The air chamber behind an air shower's nozzles needs a side wall at each end, two per cabinet and 800 a year, to hold air at up to 600 Pa. With the chamber face and the top of the deck it stands on as datum, the door post offers a flat lap from 4.2 to 13 mm, the filter's wall joins it at 270 mm, the cabinet's outer wall has its inner face at 398.8 mm, and the lid lies 1000 mm up with 20 mm flanges rising above it. The lid and the filter's wall fill the full width between the two side walls and reach them square; on the far side a hollow 106 mm wide is left, through which a motor cable runs and into which a powder gun can't reach.

Lid and filter wall must butt against a flat face, so the cheek is one flat sheet with a single 20 mm flange at its outer edge. The flange turns away from the air chamber. There it laps the cabinet's outer wall for welding and leaves the lid free to run right up to that wall.

The sheet is 1020 mm high: 1000 mm from deck to lid, and 20 mm more to back the lid's flange. Its front edge stops 5 mm behind the chamber face, just past the post's inside bend, which leaves 8 mm of flat lap for the weld.

The widest free span is about 260 mm, between post and filter wall. At 600 Pa it sees 0.0006 × 260² / 8 = 5.1 N mm per mm of height, or 21 MPa in 1.2 mm sheet.

Galvanised DX51D protects the side that powder misses. The cheek has no holes, so the same piece turned over serves the other end.

CAD program (OpenSCAD, mm):

```openscad
// Plenum cheek. x runs outward from the chamber face; z = 0 is at mid-height, 510 mm above the deck.

$fn = 96;

CABINET_W = 400;
T = 1.2;
SKIN_U = CABINET_W - T;
NOZZLE_PANEL_Z = [680, 1680];
DECK_Z = NOZZLE_PANEL_Z[0];
LID_Z = NOZZLE_PANEL_Z[1];
PLENUM_FLANGE = 20;
CHEEK_U = 5;
BEND_R = T;  // inside

// Quarter arc about the bend's centre, from +x to +y.
function bend(r) = [
    for (i = [0 : $fn / 4])
        let (a = i * 360 / $fn)
        [SKIN_U - T - BEND_R + r * cos(a), -T - BEND_R + r * sin(a)]
];

function reversed(points) = [for (i = [len(points) - 1 : -1 : 0]) points[i]];

// Section of folded sheet: the flange, the bend and the cheek.
module section() {
    polygon(concat(
        [[SKIN_U, -PLENUM_FLANGE]],
        bend(BEND_R + T),
        [[CHEEK_U, 0], [CHEEK_U, -T]],
        reversed(bend(BEND_R)),
        [[SKIN_U - T, -PLENUM_FLANGE]]
    ));
}

module cheek() {
    linear_extrude(height = LID_Z - DECK_Z + PLENUM_FLANGE, center = true)
        section();
}

cheek();
```
